Riggers tighten a truss clamp with this piece, by one hand, often gloved and overhead.

It runs on a steel M8 x 1.25 bolt and pushes a split washer, 8.1 mm inside and 12.3 mm outside, down the bolt. Taking that washer's face as datum, the bolt's free end lies beyond it.

What it must do:
- turn easily through some 20 turns, then take 2.5 N m from the fingers;
- pass on the 1560 N that this torque raises in the bolt;
- bear on most of the washer's width;
- leave room for fingertips between its grips and the washer;
- add little to a clamp that may weigh 0.5 kg in all;
- look black from a distance and stand some rain.

Yearly need: 20,000.

Two wings give gloved fingers something to push. At 55 mm across, 2.5 N m needs about 55 N on each wing, near its end. I set the wings off to opposite sides of the axis, so the section is a Z: each is 6 mm thick, and the middle, where they overlap, is 13 mm, enough for an M8 thread with about 2.4 mm of wall.

That outline is the same all along the axis, so the knob is sawn from extruded 6061-T6, and eight small grooves on each wing face come free with the bar. One chucking on the lathe then turns a round hub, 12.5 mm across and 7 mm high, and drills and taps right through. Inside a 0.4 mm chamfer, the hub's flat face is 11.7 mm across and bears on nearly all of the 12.3 mm washer; the hub holds the wings 7 mm off it for the fingertips. The thread is 28 mm long, ample in aluminium for 1560 N. Black powder coat finishes it.

CAD program (CadQuery, mm):

```python
"""Knob."""

import cadquery as cq

BOLT_D = 8
HUB_D, HUB_HEIGHT, HUB_CHAMFER, WING_HEIGHT = 12.5, 7, 0.4, 21
KNOB_SPAN, KNOB_THICK, WING_THICK, KNOB_RIDGE, KNOB_VALLEY, KNOB_CORNER = 55, 13, 6, 3, 8.5, 1
GROOVES, GROOVE_PITCH, GROOVES_AT, GROOVE_R, GROOVE_DEPTH = 8, 1.8, 18.2, 0.6, 0.45

half = [(-KNOB_SPAN / 2, KNOB_THICK / 2), (KNOB_RIDGE, KNOB_THICK / 2),
        (KNOB_VALLEY, WING_THICK - KNOB_THICK / 2), (KNOB_SPAN / 2, WING_THICK - KNOB_THICK / 2)]
outline = [(side * x, -side * y) for side in (1, -1) for x, y in half]

wings = (
    cq.Workplane("XY", origin=(0, 0, HUB_HEIGHT))
    .polyline(outline).close()
    .extrude(WING_HEIGHT)
    .edges("|Z").fillet(KNOB_CORNER)
)
grooves = (
    cq.Workplane("XY", origin=(GROOVES_AT, (KNOB_THICK - WING_THICK) / 2, HUB_HEIGHT))
    .rarray(GROOVE_PITCH, WING_THICK + 2 * (GROOVE_R - GROOVE_DEPTH), GROOVES, 2)
    .circle(GROOVE_R)
    .extrude(WING_HEIGHT)
)
wings = wings.cut(grooves).cut(grooves.rotate((0, 0, 0), (0, 0, 1), 180))

knob = (
    cq.Workplane("XY")
    .circle(HUB_D / 2)
    .extrude(HUB_HEIGHT)
    .faces("<Z").edges().chamfer(HUB_CHAMFER)
    .union(wings)
    .faces("<Z").workplane(origin=(0, 0, 0))
    .hole(BOLT_D)  # tapped M8 right through
)

result = knob
```
